Four teaching keys sit on the end of a robot's wrist. This part covers their circuit board, frames the keys and clamps the stack. Heights are from the flat crown it stands on, which is 64 across.
- Foam seal under the rim: 62 outside, 55 inside, 1.5 thick free, 1 when squeezed.
- Circuit board: 54 across, from 4 to 5.6, on two posts of the crown that the screws pass through; its switches reach 8.4.
- Rubber key sheet: 54 across, from 8.4 to 9.6, with two 5.2 holes on a 44 circle. A skirt round its edge, 1.5 thick, stands on the board and is squeezed by 0.7, from 3.5 high to 2.8. Four keys, 11 across on a 30 circle at 45° to those holes, rise to 13.
- Two 2.2 mm thread-forming screws come up from below on the 44 circle, and their tips reach 10.5.
- Indoors, splashes and dust, handled daily.
- One per robot, 200 a year.

At 200 a year a mould isn't worth making for a cup this small, so it is printed in PA12 powder and painted.

It is 62 across, to match the seal, and stands from 1 to 12, so the keys rise 1 above it. The wall is 2.5. The inside is 57 across and ends at 9.6, where the ceiling presses on the key sheet; 2.4 is left above. The top edge is rounded by 2.5 for the hand.

Two posts, 5.6 across, reach down through the sheet's tight holes to the board at 5.6. The screws therefore clamp the board against solid posts and don't load the switches. Their holes are 1.7 across and 5.4 deep, which gives 4.9 of thread and leaves 1.0 of skin, so no screw shows or lets water in.

The key openings are 11.6, or 0.3 clear all round.

The model, in FreeCAD:

```python
"""Pad bezel."""

import math
import FreeCAD as App
import Part
from FreeCAD import Vector

PCB_T = 1.6
CAP_WALL = 2.5
GASKET_T = 1
PAD_D = 62
PAD_H = 12
PAD_LIFT = 4
PAD_PCD = 44
KEYS = 4
KEY_D = 11
KEY_PCD = 30
KEY_SHEET = 1.2
SWITCH_H = 2.8


def polar(r, angle):
    return r * math.cos(math.radians(angle)), r * math.sin(math.radians(angle))


def circle(pcd, count, z=0, clock=0):
    """Places on a screw circle."""
    return [Vector(*polar(pcd / 2, clock + k * 360 / count), z) for k in range(count)]


KEYPAD_Z = PAD_LIFT + PCB_T + SWITCH_H

bezel = Part.makeCylinder(PAD_D / 2, PAD_H - GASKET_T, Vector(0, 0, GASKET_T))
top_edges = [e for e in bezel.Edges if e.BoundBox.ZMin > PAD_H - 0.01]
bezel = bezel.makeFillet(2.5, top_edges)
bezel = bezel.cut(Part.makeCylinder(PAD_D / 2 - CAP_WALL, KEYPAD_Z + KEY_SHEET))
for p in circle(KEY_PCD, KEYS, 0, 45):
    bezel = bezel.cut(Part.makeCylinder(KEY_D / 2 + 0.3, PAD_H + 1, p))
for p in circle(PAD_PCD, 2, PAD_LIFT + PCB_T, 90):
    bezel = bezel.fuse(Part.makeCylinder(2.8, SWITCH_H + KEY_SHEET, p))
    bezel = bezel.cut(Part.makeCylinder(0.85, 5.4, p))

result = bezel.removeSplitter()
Part.show(result)
```
